A gas valve needs a wall that moves yet never leaks: this part shuts very pure, partly corrosive gas off from the room, from vacuum to 10 bar, and is pressed onto a seat to close the valve. Two lie on each other in each of a stick's four valves, so 8,000 are needed a year. Taking the body's ledge as datum, the rim lies in a 19 mm bore, on the ledge that begins at 17.2 across, and is clamped by a ring that bears from 17.6 to 18.4 across; the seat's face, 4 to 5.8 across, stands 0.2 high, and a button 8 across, crowned to a radius of 60, pushes the middle down by 0.35 with 310 N and lets it go again, with nothing to pull it back up.

Nothing lifts the middle, so the part has to spring up by itself. It is therefore a shallow dome, 0.5 high, of hard 301 foil. The seat stops it while the middle is still 0.15 above the rim. It never flattens, and so it keeps its push upward.

The foil is 0.1 thick. Bent to the same curve, a single 0.2 sheet would be strained twice as much at its surface; two thin plies share the gas load and bend easily. The stress is estimated at 600 MPa at most, still to be tested.

The dome runs out flat at 17.2 across through a reversed curve, so there is no crease where the ledge begins. The flat rim goes on to 18.8, which makes it 0.8 wide all round, and drops into the 19 bore. The clamp ring's edges are chamfered, so it holds 0.4 of that width.

At 8,000 a year it is blanked and crowned in a press, then electropolished. 301 resists corrosion less well than a cobalt or nickel alloy would.

CAD program (FreeCAD, mm):

```python
"""Diaphragm."""

import math

import FreeCAD as App
import Part
from FreeCAD import Vector

CHAMBER_D = 17.2
DIAPHRAGM_D = 18.8
DIAPHRAGM_T = 0.1
DOME = 0.5
DOME_SHARE = 0.95


def crown(z):
    """The diaphragm's face from the axis to the rim: a dome that runs out flat at the ledge."""
    turn = Vector(DOME_SHARE * CHAMBER_D / 2, 0, z + (1 - DOME_SHARE) * DOME)
    ledge = Vector(CHAMBER_D / 2, 0, z)

    # Both arcs turn through the same angle, twice the slope of their chords
    slope = math.atan2(DOME, CHAMBER_D / 2)
    radius = math.hypot(DOME, CHAMBER_D / 2) / (2 * math.sin(slope))
    dome_r = DOME_SHARE * radius
    runout_r = (1 - DOME_SHARE) * radius
    across, drop = math.sin(slope), 1 - math.cos(slope)

    dome_mid = Vector(dome_r * across, 0, z + DOME - dome_r * drop)
    runout_mid = Vector(CHAMBER_D / 2 - runout_r * across, 0, z + runout_r * drop)
    return [
        Part.Arc(Vector(0, 0, z + DOME), dome_mid, turn).toShape(),
        Part.Arc(turn, runout_mid, ledge).toShape(),
        Part.LineSegment(ledge, Vector(DIAPHRAGM_D / 2, 0, z)).toShape(),
    ]


faces = crown(0), crown(DIAPHRAGM_T)
axis, rim = [
    Part.LineSegment(Vector(r, 0, z), Vector(r, 0, z + DIAPHRAGM_T)).toShape()
    for r, z in ((0, DOME), (DIAPHRAGM_D / 2, 0))
]
profile = Part.Face(Part.Wire(faces[0] + [rim] + faces[1][::-1] + [axis]))

result = profile.revolve(Vector(0, 0, 0), Vector(0, 0, 1), 360)
Part.show(result)
```
